The body of a spraying drone has two horizontal plates with a thin plastic deck above them. This part keeps all three at their heights. Heights are from the lower plate's top face.

- Lower plate: 4.5 mm hole; an M4 screw comes up through it and reaches 8 mm above the face.
- Upper plate: underside at 48 mm, 2 mm thick, 7.2 mm hole.
- A loose sleeve, 10 mm outside and 7.2 mm bore, fills the 6 mm between upper plate and deck at six of the seven places.
- Deck: underside at 56 mm; an M4 screw comes down through it and reaches up to 8 mm below that face.
- Load: 75 N downward from the upper plate in a hard landing, taken on one post.
- Damp air and traces of pesticide.
- 700 a year.

Three levels have to be held by one piece, so I make a stepped post. A 10 mm shank runs from the lower plate to 48 mm, where its shoulder carries the upper plate. A 7 mm spigot goes on through the 7.2 mm hole to 56 mm and bears the deck.

The shoulder overlaps the plate by 1.4 mm all round, about 38 mm². The 75 N landing load presses on it with 2 MPa, so strength doesn't set the size; the M4 threads do. Round a 4 mm thread the spigot still has a 1.5 mm wall.

Both ends are tapped 12 mm deep, so an 8 mm screw can't bottom before it clamps. The spigot's tip has a 0.5 mm chamfer to find the plate's hole during assembly.

I turn it from 10 mm bright bar in 6061-T6, one end at a time. The shank keeps the bar's own diameter, so only the spigot and the ends are cut.

The model, in OpenSCAD:

```openscad
// Hub post. Stands between the plates and goes on through the top one to carry the deck.

$fn = 96;

// M4 thread
SIZE = 4;
PITCH = 0.7;
TAP_DRILL = 3.3;

LEAD_IN = 0.5;
SHELL_WALL = 2;
DECK_Z = 420;
FLOOR_Z = 362;  // faces of the two plates that look at each other
TRAY_Z = 410;
POST_D = 10;
POST_SPIGOT = 7;
POST_THREAD = 12;
eps = 0.01;

// A blind tapped hole from z = 0 down, with the drill's run-out.
module tapped(depth) {
    core = TAP_DRILL / 2;
    end = depth + 2 * PITCH;
    rotate_extrude()
        polygon([
            [0, eps],
            [SIZE / 2, eps],
            [SIZE / 2, -depth],
            [core, -depth],
            [core, -end],
            [0, -end - core * tan(31)]
        ]);
}

shoulder = TRAY_Z - FLOOR_Z;
top = DECK_Z - SHELL_WALL - FLOOR_Z;

difference() {
    rotate_extrude()
        polygon([
            [0, 0],
            [POST_D / 2, 0],
            [POST_D / 2, shoulder],
            [POST_SPIGOT / 2, shoulder],
            [POST_SPIGOT / 2, top - LEAD_IN],
            [POST_SPIGOT / 2 - LEAD_IN, top],
            [0, top]
        ]);
    translate([0, 0, top]) tapped(POST_THREAD);
    rotate([180, 0, 0]) tapped(POST_THREAD);
}
```
